A spring mechanism sits between the switch decks and the drive of a transfer switch. It needs a two-part guard; this is the upper half. Datum: main shaft axis X = Y = 0, and D out from the mounting plate. The halves meet at Y = 0.

- Inside: frame and moving parts reach X 36.4 and Y 47.2, from D 66.7. The front crank sweeps a 33.5 mm radius at D 92 to 98, and the front slide reaches Y 45 at D 99 to 102. Above the joint, all parts keep within X 28 and Y 31 behind D 78, within 10.3 mm of the shaft's axis from there to D 92, and within X 33.5 and Y 41 from D 105 to 145. Only the frame's rear plate (D 105 to 108) stands higher, up to Y 45.6 left of X -6.
- The decks close the left side at X -27, the drive the front at D 167. Frame ears pass left at D 151 to 154.
- The frame's 3 mm front plate (D 151 to 154) has a notch at X -13 to -7, down to Y 44, with 1.5 mm radii in its corners, to locate the case.
- Two posts of the lower half end at Y 21.5 (X 18, D 85) and Y 36.5 (X 18, D 160.2), for 3.5 mm tapping screws.
- The lower half's lip is 2 mm high and 1.05 thick.
- Flame-retardant insulation; stay within X 42.
- 12,000 a year.

Flame-retardant PC-ABS, injection-moulded with 2.5 mm walls, makes a box that is open to the decks and the drive. Its roof is at Y 50, so its inside clears the frame by 0.3 mm. Three ribs stiffen the long right wall, which is 39.5 mm from the shaft at the joint.

A saddle drops into the front plate's notch, with a cheek on either side of the plate and 0.3 mm of play. It ends at Y 44.5, 0.5 mm above the notch's floor. At Y 44.2 the lower right edge of the bar between the cheeks (X -7.6) would cut 0.08 mm into the notch's corner radius; at Y 44.5 it clears the radius by 0.15 mm.

The screw bosses are 11 mm long. The rear post ends low, at Y 21.5, and from a flat roof its boss would be 26 mm long. It hangs instead from the floor of a recess 15 mm deep. The recess has a slanted left side: at D 92 its inside begins near X 14, outside the crank's sweep. There is also a shallow tray in the roof, 6 mm deep.

At the joint the wall thins to 1.3 mm and overlaps the lower half's lip.

The part in FreeCAD (millimetres):

```python
"""Upper case."""

import FreeCAD as App
import Part
from FreeCAD import Vector
from math import radians, sqrt, tan

DRAFT = 0.5
WALL = 2.5
ROOT = 1
RIB_ROOT = 0.6
PLAY = 0.3  # between the saddle's cheeks and the front plate
EDGE = 0.4  # radius on the saddle's corners
PILOT = {2.2: 1.8, 2.9: 2.4, 3.5: 2.9}  # mouths of cored holes in thermoplastics, for thread-forming screws
DECKS_MIDDLE = 85
DECK_HALF = 50
BASE_DEPTH = 47
COVER_DEPTH = 19
DECKS_FRONT = DECKS_MIDDLE + BASE_DEPTH + COVER_DEPTH
PLATE_T = 3
FRONT_PLATE = DECKS_FRONT
FRAME_NOTCH = (-13, -7, 44)
CASE_LEFT, CASE_RIGHT, CASE_BACK, CASE_FRONT = -26.8, 39.5, 61, 166.8
RELIEF_LEFT, RELIEF_KNEE, RELIEF_RIGHT, RELIEF_END, RELIEF_DEPTH = -1, 19.5, 28, 96, 15
TRAY_BACK, TRAY_FRONT, TRAY_DEPTH = 107, 140, 6
CASE_SCREWS = [(18, 85), (18, 160.2)]
CASE_BOSS = 11
CASE_BOSS_D = 7
CASE_POSTS = [DECK_HALF - WALL - CASE_BOSS - drop for drop in (RELIEF_DEPTH, 0)]
CASE_RETURN, CASE_LIP, CASE_RIBS, CASE_RIB_H, CASE_RIB_T = -15, 2, (75, 114, 141), 3, 1.5
CASE_RIM, CASE_GAP = 1.3, 0.15  # the upper half's wall at the overlap


def rect(x0, x1, y0, y1, r=0):
    """Corners as (x, y, radius), counter-clockwise."""
    return [(x0, y0, r), (x1, y0, r), (x1, y1, r), (x0, y1, r)]


def outline(z, corners, inset=0):
    """A level wire through counter-clockwise (x, y, radius) corners, with its sides moved in by the inset."""
    up = Vector(0, 0, 1)
    points = [Vector(x, y, z) for x, y, r in corners]
    arcs = []
    for i, (x, y, r) in enumerate(corners):
        a = (points[i] - points[i - 1]).normalize()
        b = (points[(i + 1) % len(points)] - points[i]).normalize()
        into_a, into_b = up.cross(a), up.cross(b)
        corner = points[i] + (into_a + into_b) * (inset / (1 + a.dot(b)))
        if not r:
            arcs.append((corner,))
            continue
        turn = a.cross(b).z
        side = 1 if turn > 0 else -1
        radius = r - side * inset
        reach = radius * abs(turn) / (1 + a.dot(b))
        start, end = corner - a * reach, corner + b * reach
        centre = start + into_a * (side * radius)
        middle = centre + (corner - centre).normalize() * radius
        arcs.append((start, middle, end))
    edges = []
    for i, arc in enumerate(arcs):
        if len(arc) == 3:
            edges.append(Part.Arc(*arc).toShape())
        edges.append(Part.LineSegment(arc[-1], arcs[(i + 1) % len(arcs)][0]).toShape())
    return Part.Wire(edges)


def drafted(z, corners, amount, angle=DRAFT, r=0):
    """Extrudes a level profile up or down, with walls that lean in by the draft angle and a far edge rounded to r."""
    lean = abs(amount) * tan(radians(angle))
    feature = Part.makeLoft([outline(z, corners), outline(z + amount, corners, lean)], True, True)
    if r:
        far = [e for e in feature.Edges if abs(e.CenterOfMass.z - z - amount) < 0.001]
        feature = feature.makeFillet(r, far)
    return feature


def drafted_pin(z, diameter, centre, height, angle=DRAFT):
    """A round pin whose wall leans in by the draft angle."""
    radius = diameter / 2
    return Part.makeCone(radius, radius - height * tan(radians(angle)), height, Vector(centre[0], centre[1], z))


def inside_corners(part):
    """The edges at which two faces meet in a sharp hollow."""
    sides = {}
    for face in part.Faces:
        for edge in face.Edges:
            if edge.Degenerated:
                continue
            middle = (edge.FirstParameter + edge.LastParameter) / 2
            u, v = face.Surface.parameter(edge.valueAt(middle))
            along = edge.tangentAt(middle)
            if edge.Orientation == "Reversed":
                along = along * -1
            sides.setdefault(edge.hashCode(), []).append((edge, face.normalAt(u, v), along))
    hollow = []
    for meeting in sides.values():
        edge, normal, along = meeting[0]
        if normal.cross(meeting[-1][1]).dot(along) < -0.2:
            hollow.append(edge)
    return hollow


def blend(piece, r=ROOT):
    """Fillets the inside corners that a moulding has so far."""
    return piece.makeFillet(r, inside_corners(piece))


def case_room(wall, r=0):
    """The room in the mechanism case, which is open toward the decks and the drive."""
    plate = FRONT_PLATE + PLATE_T + 1.2
    corners = [(CASE_LEFT - 5, CASE_BACK + wall, r), (CASE_RIGHT - wall, CASE_BACK + wall, 1.5 * ROOT),
               (CASE_RIGHT - wall, CASE_FRONT + 5, r), (CASE_RETURN, CASE_FRONT + 5, r),
               (CASE_RETURN, CASE_FRONT - wall, r), (CASE_LEFT + wall, CASE_FRONT - wall, 1.5 * ROOT),
               (CASE_LEFT + wall, plate, r), (CASE_LEFT - 5, plate, r)]
    return [(x, -d, radius) for x, d, radius in reversed(corners)]


def case_lap(wall, height):
    """What lies inside the rounded step at which the two halves overlap."""
    below = Part.makeBox(2 * (CASE_RIGHT - CASE_LEFT), 2 * CASE_FRONT, WALL, Vector(2 * CASE_LEFT, -2 * CASE_FRONT, -WALL))
    lap = below.fuse(drafted(0, case_room(wall, ROOT), height, r=RIB_ROOT)).removeSplitter()
    return blend(lap, RIB_ROOT)


def case_half():
    """Half of the mechanism case, from the joint at z = 0. Its y is -D."""
    roof, wall, rib = DECK_HALF - WALL, CASE_RIGHT - WALL, CASE_RIB_T / 2
    left, right, level = FRAME_NOTCH
    seat, cheek = level + 0.5, PLATE_T / 2 + PLAY  # high enough to clear the radius in the notch's corner
    # a saddle sits in the front plate's notch, with a cheek on either side of the plate
    end, outer = right + 4, cheek + 2 * rib
    bar_left, bar_right = right - 2 * (PLAY + rib), right - 2 * PLAY
    saddle = [(left, -outer), (end, -outer), (end, -cheek), (bar_right, -cheek), (bar_right, cheek), (end, cheek),
              (end, outer), (left, outer), (left, cheek), (bar_left, cheek), (bar_left, -cheek), (left, -cheek)]
    saddle = [(x, y - FRONT_PLATE - PLATE_T / 2, EDGE) for x, y in saddle]

    half = drafted(0, rect(CASE_LEFT, CASE_RIGHT, -CASE_FRONT, -CASE_BACK, 1), DECK_HALF)
    half = half.cut(drafted(0, case_room(WALL), roof, r=ROOT))
    for d in CASE_RIBS:
        profile = rect(wall - CASE_RIB_H, wall + 1, -d - rib, -d + rib)
        half = half.fuse(drafted(2 * CASE_LIP, profile, roof - CASE_LIP * 1.5, -DRAFT))
    half = half.fuse(drafted(seat, saddle, roof - seat, -DRAFT)).removeSplitter()
    return blend(half, RIB_ROOT)


roof, screws = DECK_HALF - WALL, [(x, -d) for x, d in CASE_SCREWS]
slope = (RELIEF_KNEE - RELIEF_LEFT) / (RELIEF_END - CASE_BACK)


def relief(wall, back):
    left = RELIEF_LEFT - wall * sqrt(1 + slope ** 2)
    ends = (back, RELIEF_END + wall)
    return ([(left + slope * (d - CASE_BACK), -d, ROOT) for d in ends]
            + [(RELIEF_RIGHT + wall, -d, ROOT) for d in reversed(ends)])


case = case_half()
case = case.fuse(drafted(roof, relief(WALL, CASE_BACK + 0.7), -RELIEF_DEPTH))
tray = rect(RELIEF_LEFT - WALL, RELIEF_RIGHT + WALL, -TRAY_FRONT - WALL, WALL - TRAY_BACK, 3)
case = case.fuse(drafted(roof, tray, -TRAY_DEPTH, r=2 * ROOT))
for screw, foot in zip(screws, CASE_POSTS):
    case = case.fuse(drafted_pin(foot, CASE_BOSS_D, screw, CASE_BOSS + 0.5, -DRAFT))
case = blend(case.removeSplitter(), RIB_ROOT)

case = case.cut(drafted(DECK_HALF, relief(0, CASE_BACK - WALL), -RELIEF_DEPTH, r=RIB_ROOT))
tray = rect(RELIEF_LEFT, RELIEF_RIGHT, -TRAY_FRONT, -TRAY_BACK, ROOT)
case = case.cut(drafted(DECK_HALF, tray, -TRAY_DEPTH, 1, RIB_ROOT))
for screw, foot in zip(screws, CASE_POSTS):
    case = case.cut(drafted_pin(foot, PILOT[3.5], screw, CASE_BOSS))
case = case.cut(case_lap(CASE_RIM, CASE_LIP + CASE_GAP)).removeSplitter()

result = case
Part.show(result)
```
